Front and rear of a chiller cabinet each need a removable air grille; a condenser with a core 400 wide and 500 high stands 2 mm behind the front one. That makes 1,000 a year.

Datum: midway between two M4 nuts, 400 mm apart, in the frame's lower edge; z up, depth measured back from the grille's outer face. The opening is 546 mm wide and runs from z -8 up to the upper panel's foot at z 562. That foot has two slots of 31 x 1.8 mm, centred at x ±180 and 14.4 mm back, which can hold the grille's top. Below, there is free space to the floor, but for the brake pedals of the two front castors: one that points forward is 3 mm under the front grille's edge when raised, and at least 13 mm under it when pressed down. The core's middle is at z 277.

Users take the grille off to brush the fins, so two screws at most. No opening wider than 12 mm, at least 30 % open over the core, and no press dies.

A shallow tray of 1.2 mm DC01, 544 x 569 mm, fills the opening with 1 mm of gap at the sides and top. Its sides fold back 15 mm and its top 12.6, which stiffens a sheet that is over a quarter holes.

Two tabs, 30 mm wide, stand up from the top fold and enter the foot's slots by 6.8 mm. At the front, first press down any brake pedal that points forward. Undo two screws, lower the grille by 9 mm, and it comes free. The screw holes are 4.5 mm.

The air passes a fret pattern of 11 x 17 motifs, each with two brackets and two dashes. The slots are 4 mm wide, so no finger enters, and 5 mm webs keep the sheet whole. Each motif opens 466 mm² of its 45 x 30 mm field, or 35 %. The pattern is 490 x 505 mm and covers the core but for its lowest 8 mm.

With 748 cut-outs a piece, a turret punch with standard tools suits it better than a laser, which must pierce each one. Then it is folded and powder-coated.

CAD program (FreeCAD, mm):

```python
"""Grille: x along the face, y the height above the floor, z outward from the outer face.
The brief's datum is at y = 93; its z is y here, and its depth is -z."""

import FreeCAD as App
import Part
from FreeCAD import Vector
import math

HALF_W, BEVEL, POST_FACE, SEAM = 315, 22, 20, 1
SHEET = 1.2
Z_SKIRT = 85
Z_SEAM = 655
PANEL_X = HALF_W - BEVEL - POST_FACE - SEAM
RETURN = 15
MOTIF_W, MOTIF_H, MOTIF_SLOT, MOTIF_WEB, MOTIF_R, DASH = 40, 25, 4, 5, 4, 8
MOTIF_PITCH, Z_MOTIFS = (MOTIF_W + MOTIF_WEB, MOTIF_H + MOTIF_WEB), 380
GRILLE_MOTIFS = (11, 17, Z_MOTIFS)
TAB_X, TAB_W, TAB_H = 180, 30, 9
M4_CLEAR = 4.5
Z_LOW_SCREW = Z_SKIRT + 8
GRILLE_SCREW_X = 200
X, Z = Vector(1, 0, 0), Vector(0, 0, 1)
BOTH = (-1, 1)

GRILLE_SCREWS = [(s * GRILLE_SCREW_X, Z_LOW_SCREW) for s in BOTH]


def flange(a, b, t, depth):
    """The sheet bent down from the edge a-b of a plate under z = 0, with an inside radius of t.
    depth: how far down it reaches from the top of the plate."""
    along = b - a
    out = along.cross(Z).normalize()

    def point(u, v):
        return a + out * u - Z * v

    def bend(r):
        c = r * math.sqrt(0.5)
        return Part.Arc(point(0, 2 * t - r), point(c, 2 * t - c), point(r, 2 * t)).toShape()

    profile = Part.Wire([
        bend(2 * t),
        Part.makeLine(point(2 * t, 2 * t), point(2 * t, depth)),
        Part.makeLine(point(2 * t, depth), point(t, depth)),
        Part.makeLine(point(t, depth), point(t, 2 * t)),
        bend(t),
        Part.makeLine(point(0, t), point(0, 0)),
    ])
    return Part.Face(profile).extrude(along)


def rims(outline, t, depths):
    """Square flanges on the edges of an anticlockwise outline, by their depths; 0 leaves an edge plain."""
    return [flange(a, b, t, depth) for a, b, depth in zip(outline, outline[1:] + outline[:1], depths) if depth]


def motifs(columns, rows, z):
    """The fret pattern: two facing brackets with a dash in each."""
    w, h, r, web = MOTIF_W / 2, MOTIF_H / 2, MOTIF_R, MOTIF_WEB / 2
    inner_w, inner_h = w - MOTIF_SLOT, h - MOTIF_SLOT
    c = r * math.sqrt(0.5)
    bottom, height = -2 * SHEET, 3 * SHEET

    def point(x, y):
        return Vector(x, y, bottom)

    arms = Part.makePolygon([
        point(w - r, h), point(web, h), point(web, inner_h), point(inner_w, inner_h),
        point(inner_w, -inner_h), point(web, -inner_h), point(web, -h), point(w - r, -h),
    ])
    outline = Part.Wire([
        Part.Arc(point(w - r, -h), point(w - r + c, -h + r - c), point(w, -h + r)).toShape(),
        Part.makeLine(point(w, -h + r), point(w, h - r)),
        Part.Arc(point(w, h - r), point(w - r + c, h - r + c), point(w - r, h)).toShape(),
    ] + arms.Edges)
    bracket = Part.Face(outline).extrude(Z * height)
    dash = Part.makeBox(DASH, MOTIF_SLOT, height, Vector(web, -MOTIF_SLOT / 2, bottom))
    motif = [shape.rotated(Vector(0, 0, 0), Z, angle) for shape in (bracket, dash) for angle in (0, 180)]

    places = [
        Vector((i - (columns - 1) / 2) * MOTIF_PITCH[0], z + (j - (rows - 1) / 2) * MOTIF_PITCH[1], 0)
        for i in range(columns) for j in range(rows)
    ]
    return [shape.translated(place) for place in places for shape in motif]


def discs(points, d):
    return [Part.makeCylinder(d / 2, 3 * SHEET, Vector(x, y, -2 * SHEET)) for x, y in points]


def grille_tray():
    half, top = PANEL_X - 2 * SHEET, Z_SEAM - SEAM
    outline = [
        Vector(-half, Z_SKIRT, 0), Vector(half, Z_SKIRT, 0),
        Vector(half, top - 2 * SHEET, 0), Vector(-half, top - 2 * SHEET, 0),
    ]
    plate = Part.makeBox(2 * half, top - 2 * SHEET - Z_SKIRT, SHEET, Vector(-half, Z_SKIRT, -SHEET))
    tab = flange(Vector(-TAB_W / 2, 0, 0), Vector(TAB_W / 2, 0, 0), SHEET, TAB_H)
    tabs = []
    for s in BOTH:
        place = App.Placement(Vector(s * TAB_X, top - SHEET, 2 * SHEET - RETURN), App.Rotation(X, 90))
        tabs.append(tab.transformed(place.toMatrix()))
    sheet = rims(outline, SHEET, [0, RETURN, RETURN - 2 * SHEET, RETURN]) + tabs
    return plate.multiFuse(sheet).removeSplitter()


panel = grille_tray()
cutouts = discs(GRILLE_SCREWS, M4_CLEAR) + motifs(*GRILLE_MOTIFS)

result = panel.cut(cutouts)
Part.show(result)
```
